- Covers the gripping side of a prosthetic thumb, for pinching small things at the tip and holding flat ones along its length.
- Datum: the thumb's pivot. s runs toward the tip; d is depth toward the gripped object.
- The hard shell's gripping face lies at d = 15.3 (s = 30), 15.1 (s = 42) and 14.7 (s = 53). Half widths there are 10, 9.8 and 9.2 mm, with corners rounded about 5.6 mm.
- From s = 57 to the end at s = 76 the shell is cut back to a flat at d = 10.5. Half widths of the flat are 8.2 mm (s = 63), 6.9 (s = 71) and 3.8 (s = 76).
- That flat has a hole at s = 64, 4.8 mm wide and 3.3 mm deep.
- Leave s below 25 free for the thumb's root.
- Up to 25 N sideways; rain, dirt and skin grease.
- 500 a year.

The two grips want different depths of rubber in one piece, so the pad is compression-moulded in NBR, which stands grease and wear.

Along the shell, from s = 25 to 57, it's a cover standing 1.5 mm proud of the gripping face. That gives friction for a card or key without a soft, rolling layer. Beyond s = 57 the rubber is solid down to the flat, about 5.6 mm deep at s = 63, and gives round a small object.

The cover wraps the shell's sides up to d = 10.5, where it is about 0.8 mm thick. A sideways push then presses rubber against the shell on one side instead of only shearing the glue.

At the tip there is no shell to wrap. A boss 3 mm tall, tapering from 4.6 to 4.4 mm, enters the 4.8 mm hole at s = 64. It places the pad for bonding and keys the end most likely to peel.

The model, in build123d:

```python
"""Thumb pad. The origin is the thumb's pivot; x = -s and z = -d, so the tip lies toward -x and the gripped object toward -z."""

import functools
import math
from build123d import *

ADD, CUT, KEEP = Mode.ADD, Mode.SUBTRACT, Mode.INTERSECT
FAR = 60  # reaches past the thumb in width and depth
PAD_BOSS_D = 4.6
THUMB = [(-18.5, 9.8, -15.3, 12.8, 5.5), (-30, 10, -15.3, 12.6, 5.7), (-42, 9.8, -15.1, 11.8, 5.6), (-53, 9.2, -14.7, 10, 5.6), (-63, 8.5, -14.6, 4.5, 5.8),
         (-71, 7, -14.4, -1.8, 5), (-76, 3.8, -13, -7.5, 2.4)]  # x, half width, pad side, nail side, corner
THUMB_PAD_FROM, THUMB_PAD_T, THUMB_TIP, THUMB_PAD_Z, THUMB_PAD_KEY = -25, 1.5, -57, -10.5, -64  # rubber all along the thumb, and solid from THUMB_TIP on


def outline(*corners, blend=False):
    """A polygon; a third number rounds that corner, with an arc or with a blend."""
    ends = []
    for before, here, after in zip(corners[-1:] + corners[:-1], corners, corners[1:] + corners[:1]):
        at, radius = Vector(*here[:2]), here[2] if len(here) > 2 else 0
        back, on = (Vector(*before[:2]) - at).normalized(), (Vector(*after[:2]) - at).normalized()
        half = math.radians(back.get_angle(on)) / 2
        reach = radius / math.tan(half)
        middle = at if blend else at + (back + on).normalized() * radius * (1 / math.sin(half) - 1)
        ends.append((at + back * reach, middle, at + on * reach) if radius else (at,))
    with BuildSketch() as sketch:
        with BuildLine():
            for here, after in zip(ends, ends[1:] + ends[:1]):
                if len(here) == 3:
                    (Bezier if blend else ThreePointArc)(*here)
                Line(here[-1], after[0])
        make_face()
    return sketch.sketch


def oblong(half, low, high, radius):
    return outline((-half, low, radius), (half, low, radius), (half, high, radius), (-half, high, radius))


def section(x, sketch):
    return Plane.YZ.offset(x) * sketch


def block(xs, ys, zs, mode=ADD, at=Location()):
    with Locations(at * Pos(sum(xs) / 2, sum(ys) / 2, sum(zs) / 2)):
        Box(abs(xs[1] - xs[0]), abs(ys[1] - ys[0]), abs(zs[1] - zs[0]), mode=mode)


def turned(profile, mode=ADD, at=Location()):
    """Revolves a profile of (diameter, z) about z."""
    revolve(at * (Plane.XZ * outline(*((d / 2, *rest) for d, *rest in profile))), at.z_axis, mode=mode)


@functools.cache
def thumb_skin(grow=0):
    with BuildPart() as skin:
        loft([section(x, oblong(half + grow / 2, low - grow, high + grow, r + grow / 2)) for x, half, low, high, r in THUMB])
    return skin.part


with BuildPart() as shell:
    add(thumb_skin())
    block((THUMB_TIP - 0.1, 0), (-FAR, FAR), (-FAR, FAR), KEEP)
with BuildPart() as pad:
    add(thumb_skin(THUMB_PAD_T))
    block((-90, THUMB_PAD_FROM), (-FAR, FAR), (-FAR, THUMB_PAD_Z), KEEP)
    add(shell.part, mode=CUT)
    turned([(0, 0), (PAD_BOSS_D, 0), (PAD_BOSS_D - 0.2, 3), (0, 3)], at=Pos(THUMB_PAD_KEY, 0, THUMB_PAD_Z))

result = pad.part
```
